Between a robot's forearm and its gripper this piece passes on the wrist drive's turning and carries the gripper. With the drive's output face as datum, the drive has a 25 mm hub that stands 1.2 mm out of its collar, four M3 threads at top, bottom and sides on 8.75 mm radius, and a 4 mm dowel on the same radius, 45° from the top to one side in the left arm and to the other in the right; the gripper seats at 72.8 mm with a 47.3 mm bore and four holes for M2.5 on 28 mm radius, 30° either side of top and bottom; and two cover halves with 30.2 mm bores butt against it at 68.8 mm, with screws on 19 mm radius, 30° off the horizontal. One design serves both arms, 2,000 a year, with a 3 mm cable inside, 35 N m of twist and 22 N m of bending.

The gripper's seat is far wider than the drive's hub and stands well ahead of it, so the shape is a spool: a 30 mm stem with a 63 mm flange, 4 mm thick. I turn it from 6061 bar in two set-ups and drill it from both ends.

The stem is bored to 24.5 mm. Bending gives 22,000 / 1,470 = 15 MPa, so the 2.75 mm wall is ample, and the bore lets a key reach the four M3 screws in the 6 mm floor. An 8 mm hole there passes the cable and its bush.

The screw pattern repeats every 90°, so two dowel holes, 45° either side of the top, make one part fit both arms.

A 1.5 mm spigot centres the gripper, and its screws thread into the flange. Inside the spigot the flange is sunk to 2.5 mm, so the cover screws go in from the gripper's side and stay hidden. Two small notches mark the rim at the top.

The model, in CadQuery:

```python
"""Wrist flange."""

import math
import cadquery as cq

WRIST = 72
LEAD_IN, HUB_LEAD_IN = 0.4, 0.3
CLEAR = {2.2: 2.5, 3: 3.4}


def polar(r, angle):
    return r * math.cos(math.radians(angle)), r * math.sin(math.radians(angle))


def ring_of(radius, angles):
    """Places on a circle."""
    return [polar(radius, a) for a in angles]


OUTPUT_FACE = 9
PILOT = 1.2
LINK_FACE = OUTPUT_FACE - PILOT
SLIP = 0.04
PIN_PLAY = 0.02
HUB_DOWEL = 90

# the medium drive's output
HUB_D, BOLT, BOLT_R, DOWEL_D = 25, 3, 8.75, 4

BULKHEAD, SKIRT = 4.3, 1.5
FLANGE_TURNS = (45, -45)  # of the hub under the flange, in the left and the right arm
SPOOL_D, SPOOL_BORE, SPOOL_FLOOR, FLANGE_D, FLANGE_T = 30, 24.5, 6, 63, 4
FLANGE_SCREW_R, FLANGE_SCREWS = 28, (60, 120, 240, 300)
RIM_NOTCH, RIM_NOTCHES = (3.5, 1.2), (72, 108)  # in the flange's rim: wide and deep; where
CONE_SCREW_R = 19
CONE_SCREWS = (-30, 30, 150, 210)
SPOOL_FACE = 2.5
BARREL_BORE = 47.3

FACE = BULKHEAD + SKIRT + WRIST
TOP = FACE + FLANGE_T + 1.5


def spool_profile():
    """In the wrist drive's frame: the output face, from which the brief measures, is at z = 9; z runs toward the gripper, and y points to the top."""
    pilot, spigot = (HUB_D + SLIP) / 2, (BARREL_BORE - SLIP) / 2
    spool, flange, bore = SPOOL_D / 2, FLANGE_D / 2, SPOOL_BORE / 2
    return [
        (4, OUTPUT_FACE),
        (pilot, OUTPUT_FACE),
        (pilot, LINK_FACE + HUB_LEAD_IN),
        (pilot + HUB_LEAD_IN, LINK_FACE),
        (spool - LEAD_IN, LINK_FACE),
        (spool, LINK_FACE + LEAD_IN),
        (spool, FACE),
        (flange - 0.6, FACE),
        (flange, FACE + 0.6),
        (flange, FACE + FLANGE_T - LEAD_IN),
        (flange - LEAD_IN, FACE + FLANGE_T),
        (spigot, FACE + FLANGE_T),
        (spigot, TOP - LEAD_IN),
        (spigot - LEAD_IN, TOP),
        (BARREL_BORE / 2 - 2, TOP),
        (BARREL_BORE / 2 - 2, FACE + SPOOL_FACE),
        (bore + 1, FACE + SPOOL_FACE),
        (bore, FACE + SPOOL_FACE - 1),
        (bore, OUTPUT_FACE + SPOOL_FLOOR),
        (4, OUTPUT_FACE + SPOOL_FLOOR),
    ]


spool = (
    cq.Workplane("XZ")
    .polyline(spool_profile())
    .close()
    .revolve(360, (0, 0, 0), (0, 1, 0))
)

# every hole is drilled down from the top
spool = (
    spool.copyWorkplane(cq.Workplane("XY", origin=(0, 0, TOP)))
    .polarArray(BOLT_R, 0, 360, 4)
    .hole(CLEAR[BOLT])
    .pushPoints(ring_of(BOLT_R, [HUB_DOWEL + turn for turn in FLANGE_TURNS]))
    .hole(DOWEL_D + PIN_PLAY)
    .pushPoints(ring_of(FLANGE_SCREW_R, FLANGE_SCREWS))
    .hole(2.5)
    .pushPoints(ring_of(CONE_SCREW_R, CONE_SCREWS))
    .hole(CLEAR[2.2])
    .pushPoints(ring_of(FLANGE_D / 2 + RIM_NOTCH[0] / 2 - RIM_NOTCH[1], RIM_NOTCHES))
    .hole(RIM_NOTCH[0])
)

result = spool
```
